A gear wheel is needed for the middle stage of a robot's oil-filled joint drive.
- It meshes with a hardened pinion of module 1.5, 18 teeth, 20°, 14 mm long, at a centre distance of 85.49 mm.
- It sits on a shaft seat of 32.09 mm diameter, 13 mm long, which has no key. It must pass 196 N m at peak to that shaft, reversing.
- The big output wheel turns just below it and the gearcase lid lies just above: 15 mm between the two.
- Play in this mesh shows up at the end of the arm, so runout matters.
- Each robot has three such drives, which makes 3,000 wheels a year.

At this centre distance the 18-tooth pinion calls for 96 teeth, 147 mm over the tips. The wheel is 13 mm wide, the full length of its seat, and leaves 1 mm to the output wheel and 1 mm to the lid.

The tooth force is 196 / 0.072 = 2.7 kN. On 13 mm at module 1.5 that bends the tooth root with about 320 MPa. This asks for case-hardened 16MnCr5, which also suits the hard pinion.

There is no room for a hub, so the wheel is a plain disc, turned from a sawn blank and hobbed. The bore is ground to 32.00 after hardening, and the flanks are ground from it, so the teeth run true to the shaft. The 0.09 mm of interference carries the torque by friction, which spares the bore a keyway.

CAD program (CadQuery, mm):

```python
"""Second wheel. It stands at its height in the drive: the output wheel below ends at z = 62, the lid above begins at z = 77."""

import math
import cadquery as cq


def polar(radius, angle):
    return radius * math.cos(math.radians(angle)), radius * math.sin(math.radians(angle))


EDGE = 0.5  # lead-in on turned edges
BACKLASH = 0.02  # off each tooth, in modules
STAGE_2 = (1.5, 18, 96)
SECOND_WHEEL = (63, 76)


def half_tooth(module, teeth, radius, thinner=BACKLASH):
    """Half the angle, in radians, that a 20 degree involute tooth takes at this radius."""
    involute = lambda a: math.tan(a) - a
    base = module * teeth / 2 * math.cos(math.radians(20))
    return (math.pi / 2 - thinner) / teeth + involute(math.radians(20)) - involute(math.acos(min(base / radius, 1)))


def tip_d(module, teeth):
    return module * (teeth + 2)


def spur_teeth(module, teeth, start, end):
    """A toothed body, its tips a little beyond the blank; one tooth stands on +x."""
    pitch_r = module * teeth / 2
    root, tip = pitch_r - 1.25 * module, pitch_r + 1.05 * module

    def at(r, side, k):
        return polar(r, 360 * k / teeth + side * math.degrees(half_tooth(module, teeth, r)))

    profile = cq.Workplane("XY", origin=(0, 0, start)).moveTo(*at(root, 1, -1))
    for k in range(teeth):
        profile = (
            profile.lineTo(*at(root, -1, k))
            .threePointArc(at(pitch_r, -1, k), at(tip, -1, k))
            .lineTo(*at(tip, 1, k))
            .threePointArc(at(pitch_r, 1, k), at(root, 1, k))
        )
    return profile.close().extrude(end - start)


module = STAGE_2[0]
teeth = STAGE_2[2]
span = SECOND_WHEEL
bore = 32

blank = (
    cq.Workplane("XY", origin=(0, 0, span[0]))
    .circle(tip_d(module, teeth) / 2)
    .circle(bore / 2)
    .extrude(span[1] - span[0])
    .edges("%CIRCLE")
    .chamfer(EDGE)
)

result = blank.intersect(spur_teeth(module, teeth, *span))
```
